At the root of a lifting boom, this eye turns on a level 25 mm pin through about 65 degrees, under up to 3.6 kN. It receives two flanged bronze bushes, one from each side, each 32 mm outside and 18 mm long with a flange 42 mm across and 4.4 mm thick, and runs between two lugs 50 mm apart; the boom itself, a tube 40 mm wide and 50 mm high, begins 45 mm from the pin's axis. Behind the eye an upright post stands 45 mm from the axis and must stay clear, and 300 eyes are needed a year.

Bushes can't be pressed into thin tube, so the boom's root is a solid block welded to it. It has the tube's outline, 40 x 50 mm, and meets it flush 45 mm from the pin.

The 40 mm width also suits the lugs. With two 4.4 mm flanges it makes 48.8 mm, which leaves 1.2 mm of play in the 50 mm gap.

One 32 mm bore goes right through, so both bushes are in line. Together they fill 36 of the 40 mm, and the gap between them holds grease. The pressure is 3600 / (25 x 36) = 4 MPa. A 0.5 mm chamfer at each end leads the bushes in.

The nose is rounded at 25 mm about the pin. It leaves 9 mm of steel round the bore and stays 20 mm clear of the post at every angle.

The blank is sawn from S235 flat bar, then bored and rounded on the mill.

The part in build123d (millimetres):

```python
"""Boom eye. Z is the pivot's axis."""

from types import SimpleNamespace
from build123d import *

boom_tube = (40, 50, 3, 5)
lead = 0.5  # lead-in chamfer
boom_eye_reach = 45
boom_bush = SimpleNamespace(bore=25.1, outside=32, length=18, flange_d=42, flange_t=4.4)  # greased on assembly


def on(point, normal):
    """A place on a face, for a hole or boss."""
    return Location(Plane(origin=point, z_dir=normal))


w, h = boom_tube[:2]
with BuildPart() as eye:
    with BuildSketch():
        Circle(h / 2)
        Rectangle(boom_eye_reach, h, align=(Align.MIN, Align.CENTER))
    extrude(amount=w / 2, both=True)
    with Locations((0, 0, w / 2), on((0, 0, -w / 2), (0, 0, -1))):
        CounterSinkHole(boom_bush.outside / 2, boom_bush.outside / 2 + lead, counter_sink_angle=90)

result = eye.part
```
